Spray tank for a drone: 20 L of pesticide mix, drained to the last drop, 100 a year, so tooling must be cheap.

Datum: aircraft centre, z up. Four legs, towards ±x and ±y, pass 176 mm out at z −25 and run down and out, 30° from upright. Pads on them face the tank 17 mm from the leg's axis, each with two M5 bolts 32 mm apart, centred 191 mm down the leg. The legs can shift a little to meet the tank.

On top sits a tray with two battery packs, 5.3 kg, on four M5 screws at x 15 ± 90, y ±105, about z −160. A pump (two M5, 102 mm apart) and a radar (two M5, 23 mm apart) hang on the lower faces.

It is filled by a 32 mm hose, beside the +x leg; the cap has a 54 × 5 mm thread. The suction outlet is at the bottom. The floor is at z −612.

HDPE resists the chemicals, and rotational moulding makes a closed 3 mm shell from a cheap two-part mould. The tank is widest at a girdle at z −233, 547 mm across, where the mould parts, so both halves release.

Above the girdle the sides facing the legs lean at the legs' own 30°, so flat pads meet flat walls, with only the inserts' 1 mm flanges between them. Below it, eight faces fall at 27° or more to a point at z −374 with a 12 mm outlet hole. The body's edges are rounded by 12 mm. The volume is about 21.5 L.

Ribs on top carry the tray. The sixteen M5 fixings sit in blind pockets, 6.8 mm wide and 15 mm deep, formed by loose mould pins. The wall closes over them, so no screw can leak. Each takes a self-cutting insert.

The neck is moulded on with its thread, and its 40 mm bore admits the hose. The thread would lock the upper half of the mould, so a loose ring in two halves forms it, comes out on the neck and is then taken off sideways. It can't be unscrewed, as the thread ends bluntly after 1.5 turns.

CAD program (CadQuery, mm):

```python
"""Tank."""

import math
import cadquery as cq

ROOT_W = 50
LEG_ANGLE = 30
LEG_R = 176
SADDLE_BACK, SADDLE_Z, SADDLE_BOLTS = 17, -191, 32
TANK_EDGE, TANK_WALL = 12, 3
TANK_TOP, TANK_GIRDLE, TANK_SUMP = -166, -233, -374
TANK_RIB_Y, TANK_RIB_L, TANK_RIB_W, TANK_RIB_H = 105, 206, 16, 6
NECK_AT, NECK_D, NECK_TOP, NECK_PITCH = (162, 60), 50, -140, 5  # beside the +x leg, with open sky above it
NECK_BORE, NECK_EDGE, NECK_BLEND = 40, 3.5, 5  # moulded with the tank
RIDGE_H = 2
RIDGE_W = (3, 1.2)
RIDGE_TURNS = 1.5
RIDGE_Z = -14
NUT_HEAD_T = 1
NUT_POCKET = (6.8, 15, 3)  # the wall closes over a pin of the mould; the insert cuts its thread in that blind pocket and is not moulded in
SUMP_REACH = 10
OUTLET_HOLE = 12
SIN, COS = math.sin(math.radians(LEG_ANGLE)), math.cos(math.radians(LEG_ANGLE))


def beside_leg(z):
    """The core's reach at height z, where the tank's side lies parallel to a leg."""
    return LEG_R - (z + ROOT_W / 2) * SIN / COS - (SADDLE_BACK + NUT_HEAD_T + TANK_EDGE) / COS


TANK_ROWS = [(TANK_TOP - TANK_EDGE, beside_leg(TANK_TOP - TANK_EDGE), 192), (TANK_GIRDLE, beside_leg(TANK_GIRDLE), 220), (TANK_SUMP + TANK_EDGE, SUMP_REACH, SUMP_REACH)]
PACK_X = 15
TRAY_SCREW_X = 90
PUMP_DOWN = 154
PUMP_SCREW_X = (-62, 40)
POD_DOWN = 43
POD_ASIDE = -8
POD_SCREWS = (13, 11.5)
ALONG_X = cq.Location((0, 0, 0), (0, 1, 0), 90)
QUARTERS = [cq.Location((0, 0, 0), (0, 0, 1), 90 * k) for k in range(4)]


def grid(x, y):
    """The corners of a rectangle x by y."""
    return [(i * x / 2, j * y / 2) for i in (-1, 1) for j in (-1, 1)]


def facet(column, turn, down):
    """A place on the tank's funnel, so far down from the girdle: z points out of the face, x down the slope."""
    girdle, sump = TANK_ROWS[1:]
    slope = cq.Vector(sump[column] - girdle[column], 0, sump[0] - girdle[0]).normalized()
    out = cq.Vector(-slope.z, 0, slope.x)
    origin = cq.Vector(girdle[column], 0, girdle[0]) + slope * down + out * TANK_EDGE
    return cq.Location((0, 0, 0), (0, 0, 1), turn) * cq.Location(cq.Plane(origin, slope, out))


LEG = cq.Location((LEG_R, 0, -ROOT_W / 2), (0, 1, 0), -LEG_ANGLE)
PUMP_FACE, POD_FACE = facet(1, 180, PUMP_DOWN), facet(2, -45, POD_DOWN) * cq.Location((0, POD_ASIDE, 0))
LEG_NUTS = [q * LEG * cq.Location((-SADDLE_BACK - NUT_HEAD_T, 0, SADDLE_Z + s * SADDLE_BOLTS / 2)) * ALONG_X for q in QUARTERS for s in (-1, 1)]
TRAY_NUTS = [cq.Location((PACK_X + x, y, TANK_TOP + TANK_RIB_H)) for x, y in grid(2 * TRAY_SCREW_X, 2 * TANK_RIB_Y)]
PUMP_NUTS = [PUMP_FACE * cq.Location((x, 0, 0)) for x in PUMP_SCREW_X]
POD_NUTS = [POD_FACE * cq.Location((POD_SCREWS[0], s * POD_SCREWS[1], 0)) for s in (-1, 1)]
TANK_NUTS = LEG_NUTS + TRAY_NUTS + PUMP_NUTS + POD_NUTS
NECK_H = NECK_TOP - TANK_TOP


def thread_ridge(wall, rise, z):
    """A coarse moulded thread that stands out by rise from a wall of that radius, and starts at height z."""
    foot, (wide, narrow) = wall - math.copysign(0.3, rise), RIDGE_W
    path = cq.Wire.makeHelix(NECK_PITCH, RIDGE_TURNS * NECK_PITCH, wall, center=cq.Vector(0, 0, z))
    return (
        cq.Workplane("XZ")
        .polyline([(foot, z - wide / 2), (wall + rise, z - narrow / 2), (wall + rise, z + narrow / 2), (foot, z + wide / 2)])
        .close()
        .sweep(path, isFrenet=True)
    )


def tank_core():
    """The flat-faced core that the tank's rounded skin lies around."""
    rings = [
        [(q * cq.Location((reach, s * (between * math.sqrt(2) - reach), z))).toTuple()[0] for q in QUARTERS for s in (-1, 1)]
        for z, reach, between in TANK_ROWS
    ]
    outlines = [rings[0], rings[-1]]
    for upper, lower in zip(rings, rings[1:]):
        outlines += [[upper[i - 1], upper[i], lower[i], lower[i - 1]] for i in range(len(upper))]
    faces = [cq.Face.makeFromWires(cq.Wire.makePolygon(points, close=True)) for points in outlines]
    return cq.Workplane(obj=cq.Solid.makeSolid(cq.Shell.makeShell(faces)))


def tank_body(inset):
    """The tank as a solid, set in by inset, with its ribs and its filler neck."""
    edge = TANK_EDGE - inset
    rib = cq.Workplane("XY").rect(TANK_RIB_L + 2 * edge, TANK_RIB_W + 2 * edge).extrude(-40).edges().fillet(edge)
    core = tank_core()
    body = core.shell(edge).union(core)
    for y in (-TANK_RIB_Y, 0, TANK_RIB_Y):
        body = body.union(rib.translate((PACK_X, y, TANK_TOP + TANK_RIB_H - inset)))
    neck = cq.Workplane("XY", origin=(*NECK_AT, NECK_TOP - inset)).circle(NECK_D / 2 - inset).extrude(-(NECK_H + TANK_WALL))
    body = body.union(neck)
    for z, r in ((NECK_TOP, NECK_EDGE - inset), (TANK_TOP, NECK_BLEND + inset)):
        center = cq.Vector(*NECK_AT, z - inset)
        body = body.edges("%CIRCLE").filter(lambda e: (e.Center() - center).Length < 0.1).fillet(r)
    if not inset:
        body = body.union(thread_ridge(NECK_D / 2, RIDGE_H, RIDGE_Z).translate((*NECK_AT, NECK_TOP)))
    return body


def pocket_pins(grown=0):
    """The round-nosed pins of the mould, or the walls that have grown over them."""
    d, deep, nose = NUT_POCKET
    pin = (
        cq.Workplane("XY", origin=(0, 0, -grown / 2))
        .circle(d / 2 + grown)
        .extrude(-(deep + grown / 2))
        .faces("<Z")
        .edges()
        .fillet(nose + grown)
        .val()
    )
    return cq.Workplane("XY").pushPoints(TANK_NUTS).eachpoint(lambda loc: pin.moved(loc))


def make_tank():
    neck_bore = cq.Workplane("XY", origin=(*NECK_AT, NECK_TOP)).circle(NECK_BORE / 2).extrude(-2 * TANK_WALL)
    outlet = cq.Workplane("XY", origin=(0, 0, TANK_SUMP)).circle(OUTLET_HOLE / 2).extrude(2 * TANK_WALL)
    return (
        tank_body(0)
        .cut(tank_body(TANK_WALL))
        .cut(neck_bore)
        .union(pocket_pins(TANK_WALL))
        .cut(pocket_pins())
        .cut(outlet)
    )


result = make_tank()
```
